- Guides a coil spring that presses a drive wheel's swing arm down, and holds the spring's upper seat.
- Datum: top of the 5 mm floor plate on which the post stands upright. An M5 x 16 screw comes from below, through the plate.
- The spring seat rests on the post's upper end at z = 121 mm. An M5 x 20 screw goes through 7 mm of seat.
- The arm's tail moves up and down the post with a 17 mm hole, which wanders up to 2.6 mm off centre.
- The spring's bore is 23 mm. Rubber sleeves are pushed onto the post as end stops.
- Load: up to 400 N of pull, when the arm meets its stop.
- Indoors, dry. Quantity: 400 a year.

The post is a plain tie between two M5 screws, so the simplest piece will do: 10 mm bright bar in free-cutting steel, faced to 121 mm and tapped at both ends, then zinc-plated.

The diameter follows from the arm. In a 17 mm hole a 10 mm post has 3.5 mm all round, and 0.9 mm remains when the hole has wandered by 2.6. There is ample room inside the spring for a sleeve as well.

Both threads are 16 mm deep. The lower screw enters by 11 mm and the upper one by 13, so the ends are alike and the post cannot be fitted upside down. At the threads the section is 59 mm², and 400 N gives 7 MPa.

Chamfers of 0.5 mm let the rubber sleeves slip on without being cut.

The part in CadQuery (millimetres):

```python
"""Spring post, upright along z. The origin is at half its length, 60.5 above the top of the floor plate."""

import cadquery as cq

BASE_LOW = 30
SKIN = 2  # cover sheet under the floor plate
FLOOR_T = 5
FLOOR_LOW = BASE_LOW + SKIN
FLOOR_TOP = FLOOR_LOW + FLOOR_T
WHEEL_D = 160
AXLE_Z = WHEEL_D / 2
TAIL_H = 24
SPRING_L = 70
SPRING_Z = AXLE_Z + TAIL_H / 2
SEAT_SPIGOT = 4
SPRING_POST_D = 10
SPRING_POST_TAP = 16
PITCH = {3: 0.5, 4: 0.7, 5: 0.8, 6: 1, 8: 1.25, 10: 1.5, 12: 1.75}


def tap(d, depth, z):
    """A blind tapped hole, down from z; its core goes three pitches deeper.

    The core ends in the point of a 118 degree drill below its depth.
    """
    core = round(d - PITCH[d] + 0.01, 1)
    core_end = z - depth - 3 * PITCH[d]
    return (
        cq.Workplane("XZ")
        .polyline(
            [
                (0, z),
                (d / 2, z),
                (d / 2, z - depth),
                (core / 2, z - depth),
                (core / 2, core_end),
                (0, core_end - 0.3 * core),
            ]
        )
        .close()
        .revolve(360, (0, 0), (0, 1))
    )


SPRING_POST_L = SPRING_Z + SPRING_L - SEAT_SPIGOT - FLOOR_TOP
d = 5
depth = SPRING_POST_TAP

hole = tap(d, depth, SPRING_POST_L / 2)

result = (
    cq.Workplane("XY")
    .circle(SPRING_POST_D / 2)
    .extrude(SPRING_POST_L / 2, both=True)
    .faces("<Z or >Z")
    .edges()
    .chamfer(0.5)
    .cut(hole)
    .cut(hole.mirror("XY"))
)
```
